A loose piece is needed between a motor's drive end and a vacuum pump's rotor, which never line up exactly.

- Rotor side: a tongue 5.96 mm wide and 4 mm long, left by two flats on a round end of 16 mm diameter. Take its end face as zero.
- Motor side: an equal tongue, end face at 4 mm, free to be set at any angle to the first.
- The shafts' shoulders behind the tongues are at −4 and 8 mm.
- It must pass 1.2 N·m at 1,440 rpm, let the axes lie slightly apart, and leave about 1 mm of free movement lengthways so that neither shaft pushes on the other.
- It runs in a 22 mm bore half full of mineral oil.
- Quantity: 2,000 a year.

Two tongues with their axes slightly apart suit a floating disc with a slot across each end, one square to the other. Each slot slides on its own tongue, and together they allow an offset in any direction.

The disc is 20 mm across, which leaves 1 mm all round in the bore. Its 11 mm length is two 4 mm slots and a 3 mm web. The tongues' ends are 4 mm apart, so the web has the 1 mm of float asked for, and the disc's ends keep the same from the shoulders.

The slots are 6.04 mm wide, 0.08 mm over the tongues. With the float all on one side, one tongue still engages by 3 mm. Its flanks are chords of the 16 mm round, 14.8 mm long. Pressure on them then peaks at about 6 × 1,200 / (3 × 14.8²) = 11 MPa, so strength is ample. The constant small sliding is what wears it. I therefore turn it from heat-treated 42CrMo4, mill the slots, tumble off the burrs and nitride it. Nitriding distorts little, so no grinding follows.

CAD program (build123d, mm):

```python
"""Cross coupling.

Z runs from the disc's rotor end towards the motor. With the float shared evenly,
z = 0 here lies at -3.5 mm from the brief's zero, the rotor tongue's end face.
"""

from build123d import *

PLAY = 0.04
TONGUE_W = 6
TONGUE_L = 4
CROSS_D = 20
CROSS_L = 11
BASE = (Align.CENTER, Align.CENTER, Align.MIN)
CUT = Mode.SUBTRACT

with BuildPart() as cross:
    Cylinder(CROSS_D / 2, CROSS_L, align=BASE)
    Box(TONGUE_W + PLAY, CROSS_D, TONGUE_L, align=BASE, mode=CUT)
    with Locations((0, 0, CROSS_L - TONGUE_L)):
        Box(CROSS_D, TONGUE_W + PLAY, TONGUE_L, align=BASE, mode=CUT)

result = cross.part
```
